Two 686 ball bearings sit in a belt roller, one on each side of an internal web that is 1.9 mm thick and has an 11 mm hole. Their inner rings, 6 mm bore and 8.2 mm outside, are clamped along a 6 mm stud by an M6 nut. A part is wanted between the inner rings, so that this clamping doesn't load the balls. It stands still while the roller turns round it at about 3,000 rpm; 500 are needed a year.

The length does the work: it has to exceed the 1.9 mm web, or the nut would pull the outer rings against the web and load the balls sideways. I choose 2 mm, which leaves 0.05 mm at each side and hardly any end play. A general tolerance of ±0.1 mm could use up that margin, so I hold the length to 2 ±0.02 mm, and ask the roller's designer to hold the web to 1.9 ±0.05 mm. At worst the ring is then still 1.98 - 1.95 = 0.03 mm longer than the web. The second bearing is pressed in by both its rings together, and only until it meets the spacer, so that its outer ring stays off the web.

The outside is 8 mm, just within the inner rings, and 1.5 mm clear of the turning web all round. A 6.2 mm hole slips over the stud. Free-cutting steel is stiff enough to pass the nut's force without settling, and such a plain ring is turned and parted off from bar in one go, then blackened.

The part in CadQuery (millimetres):

```python
"""Roller spacer."""

import cadquery as cq

IDLER_SLOT_W = 6.2
ROLLER_SPACER_L = 2  # held to ±0.02, so that it always exceeds the roller's web of 1.9 ±0.05
IDLER_HEAD_D = 8

outside = IDLER_HEAD_D
bore = IDLER_SLOT_W
length = ROLLER_SPACER_L

result = cq.Workplane("XY").circle(outside / 2).circle(bore / 2).extrude(length)
```
